- **Job:** lower skin and side walls of a bonded floor panel, standing on four pedestal heads.
- **Datum:** panel centre; Z0 is the underside of the core.
- **Core:** 594.2 mm square at Z0 and 597.9 mm at Z29.9, with straight sloping sides. It is bonded to this part.
- **Lid:** its underside is at Z30.0. Its skirts lean 3 degrees, closer together toward the bottom. Their inner faces are 598.9 mm apart at Z29.5 and must touch this part, to drain static.
- **Skirt edges:** they end at Z21.5, 598.96 mm apart outside, and must not catch on neighbouring panels.
- **Neighbours:** their top edges stand 300.1 mm from the centre.
- **Screws:** M6, on a 540 mm square.
- **Load:** 13.3 kN of tension, carried by the 300 mm of width next to one edge.
- **Environment:** dry, indoors.
- **Tool limit:** raised forms are under 200 mm long and may not touch.
- **Quantity:** 500,000 a year.

The base works as a tension skin, so thin sheet is enough: 13.3 kN over 300 x 0.46 mm is 96 MPa on average. I use 0.46 mm galvanised DX51D, which needs no later coating, and a progressive die at this volume.

The walls lean out by 3 degrees to lie flat on the skirts, and end about 0.5 mm below the lid. Each carries a rib 0.6 mm proud, 0.8 mm below the skirt's cut edge. Its crest stands 0.07 mm further out than that edge, so a passing panel touches the rib first, yet it remains 0.55 mm from the neighbour's top edge. The tool limit splits the rib into three lengths of 187.5 mm, with 0.75 mm between them.

Corner notches run 0.3 mm past the bends, so the folds don't tear into each other. The walls stay about 0.2 mm apart at the corners. Four 7 mm holes give the screws 0.5 mm all round.

The model, in FreeCAD:

```python
"""Tray. Z0 here is its own underside, 0.55 mm below the brief's Z0: 0.46 of sheet and 0.09 of glue under the core."""

import FreeCAD as App
import Part
from FreeCAD import Vector
from math import cos, radians, sin, tan

MODULE = 600
JOINT = 0.2  # between the top edges of two neighbours
PANEL = MODULE - JOINT
HEIGHT = 31
LEAN = 3  # the sides fall away under the top edge: they clear the neighbours, and the skirts close on them as a dovetail
SHEET = 0.46
BEND_R = 0.5  # inside radius of walls and skirts
BEND_OUT = BEND_R + SHEET
HOLE_EDGE = 30
HOLE_PITCH = MODULE - 2 * HOLE_EDGE
BORE = 7  # through lid and core, and on through the tray
LID_FLAT = PANEL - 2 * BEND_OUT
WALL_FOLD = 90 - LEAN
TRAY_FLAT = LID_FLAT - 2 * (SHEET / cos(radians(LEAN)) + (HEIGHT - 2 * BEND_OUT) * tan(radians(LEAN)))
WALL = 29.1  # above its bend, up to the bend of the lid
SEAM = 0.15  # from the end of a wall to the next wall
WALL_FOOT = TRAY_FLAT + 2 * (BEND_R - SEAM)
RELIEF = 0.3  # how far the notch where two bends meet runs past them
RIB_H = 0.6  # shields the cut edge of the skirt, and stays inside the top edge
RIB_W = 3.5
RIB_AT = 18.6  # up the wall, 0.8 clear of the edge of the skirt
RIB_END = 18  # from the corner
RIB_R = 1  # corners of its ends
RIB_LENGTHS = 3  # die forms are under 200 mm long and may not touch, so each rib is struck in lengths
RIB_LAND = 0.75  # between two lengths
RIB_PITCH = (MODULE - 2 * RIB_END + RIB_LAND) / RIB_LENGTHS
RIB_L = RIB_PITCH - RIB_LAND


def wall_end(up):
    """Half the length of a wall, so far above its bend."""
    return WALL_FOOT / 2 + up * sin(radians(LEAN))


root = TRAY_FLAT / 2 - RELIEF
end = [(root, 0), (root, RELIEF), (wall_end(RELIEF), RELIEF), (wall_end(WALL), WALL)]

# The wall lies flat, outer face down, until it is folded up about its bend
outline = [Vector(x, y, 0) for x, y in end + [(-x, y) for x, y in reversed(end)]]
wall = Part.Face(Part.makePolygon(outline + outline[:1])).extrude(Vector(0, 0, SHEET))

# Rib, and its hollow on the inside
# The block reaches half way into the sheet; below the sheet its sides slope at 45 degrees
rib = Part.makeBox(RIB_L, RIB_W, RIB_H + SHEET / 2, Vector(-RIB_L / 2, RIB_AT - RIB_W / 2, -RIB_H))
rib = rib.makeFillet(RIB_R, [e for e in rib.Edges if e.BoundBox.ZLength > RIB_H])
rib = rib.makeChamfer(RIB_H, [e for e in rib.Edges if e.BoundBox.ZMax < 0])
ribs = [
    rib.translated(Vector((i - (RIB_LENGTHS - 1) / 2) * RIB_PITCH, 0, 0))
    for i in range(RIB_LENGTHS)
]
wall = wall.multiFuse(ribs)
for r in ribs:
    wall = wall.cut(r.translated(Vector(0, 0, SHEET)))

bend_axis = Vector(0, 0, BEND_OUT)
section = Part.makePolygon([
    Vector(-root, 0, 0),
    Vector(root, 0, 0),
    Vector(root, 0, SHEET),
    Vector(-root, 0, SHEET),
    Vector(-root, 0, 0),
])
bend = Part.Face(section).revolve(bend_axis, Vector(1, 0, 0), WALL_FOLD)
wall = (
    wall.rotated(bend_axis, Vector(1, 0, 0), WALL_FOLD)
    .fuse(bend)
    .translated(Vector(0, TRAY_FLAT / 2, 0))
)

tray = Part.makeBox(TRAY_FLAT, TRAY_FLAT, SHEET, Vector(-TRAY_FLAT / 2, -TRAY_FLAT / 2, 0))
for sx in (-1, 1):
    for sy in (-1, 1):
        corner = Vector(sx * TRAY_FLAT / 2 - RELIEF, sy * TRAY_FLAT / 2 - RELIEF, -1)
        tray = tray.cut(Part.makeBox(2 * RELIEF, 2 * RELIEF, SHEET + 2, corner))
        hole = Vector(sx * HOLE_PITCH / 2, sy * HOLE_PITCH / 2, -1)
        tray = tray.cut(Part.makeCylinder(BORE / 2, SHEET + 2, hole))

walls = [wall.rotated(Vector(0, 0, 0), Vector(0, 0, 1), angle) for angle in (0, 90, 180, 270)]
tray = tray.multiFuse(walls).removeSplitter()

result = tray
Part.show(result)
```
